On the tail of a robot joint's motor shaft, at 3,000 rpm, this hub carries a glass code disc (28 mm bore, 47 mm outside, 1 mm thick) that must run flat in the middle of a 2 mm slot, and it must be possible to turn it on the shaft to suit the motor's poles before it is locked. Measured back from the inner ring of the shaft's rear bearing, the shaft is 23.97 mm across and ends at 12 mm, a wall with a 29 mm opening reaches to 3 mm, and the slot's centre lies at 10 mm in a read head that begins 19 mm from the axis. Make 300 a year.

The bearing is the surest reference for the disc's height, so the hub is pushed home against it. Its shoulder lies 9.5 mm back and puts the 1 mm disc in the middle of the slot, with 0.5 mm on each side.

A 28 mm nose passes the wall's opening. Behind the wall the hub widens to 36 mm, 1 mm short of the read head. That gives 6 mm of wall for two M3 set screws, 120° apart. They grip the round shaft at any angle, so the hub can be set to the poles.

The disc is bonded on a 27.96 mm pilot. An undercut 0.5 mm wide and 0.3 mm deep at its foot lets the glass lie flat on the shoulder and takes spare glue. I turn the hub from 6061 bar and cut bore, pilot and shoulder in one chucking, so that the disc does not wobble.

The part in CadQuery (millimetres):

```python
"""Encoder hub. The Z_ heights run toward the rear bearing, whose inner ring lies at 28.
The finished part stands on its rear end at z = 0, and meets that ring at z = 12."""

import cadquery as cq

BOND = 0.04
EDGE = 0.3
Z_REAR_BEARING = 28
TAIL_D = 24
RELIEF = 0.3
HUB_D, HUB_PILOT, Z_HUB, Z_HUB_SCREW, Z_HUB_TOP = 36, 28, 16, 21.5, 24.5
HUB_SCREWS = (150, 270)  # on the round shaft, so that the disc can be set to the motor's poles; the hub is pushed home against the rear bearing
DISC_T = 1
Z_DISC = 17.5
UNDERCUT_W = 0.5  # at the foot of the hub's pilot, so that the glass lies flat on the shoulder; it also takes the spare glue
Z_UNDERCUT = Z_DISC + DISC_T - UNDERCUT_W

PILOT_R = (HUB_PILOT - BOND) / 2

hub = (
    cq.Workplane("XZ")
    .polyline([
        (TAIL_D / 2, Z_HUB),
        (PILOT_R, Z_HUB),
        (PILOT_R, Z_UNDERCUT),
        (PILOT_R - RELIEF, Z_UNDERCUT),
        (PILOT_R - RELIEF, Z_DISC + DISC_T),
        (HUB_D / 2, Z_DISC + DISC_T),
        (HUB_D / 2, Z_HUB_TOP),
        (HUB_PILOT / 2, Z_HUB_TOP),
        (HUB_PILOT / 2, Z_REAR_BEARING),
        (TAIL_D / 2, Z_REAR_BEARING),
    ])
    .close()
    .revolve(360, (0, 0, 0), (0, 1, 0))
    .faces("<Z or >Z").edges().chamfer(EDGE)
    .edges(cq.selectors.RadiusNthSelector(-1)).chamfer(EDGE)
)

for angle in HUB_SCREWS:
    screw_hole = (
        cq.Workplane("YZ", origin=(0, 0, Z_HUB_SCREW))
        .circle(3 / 2)
        .extrude(HUB_D)
        .rotate((0, 0, 0), (0, 0, 1), angle)
    )
    hub = hub.cut(screw_hole)

result = hub.translate((0, 0, -Z_HUB))
```
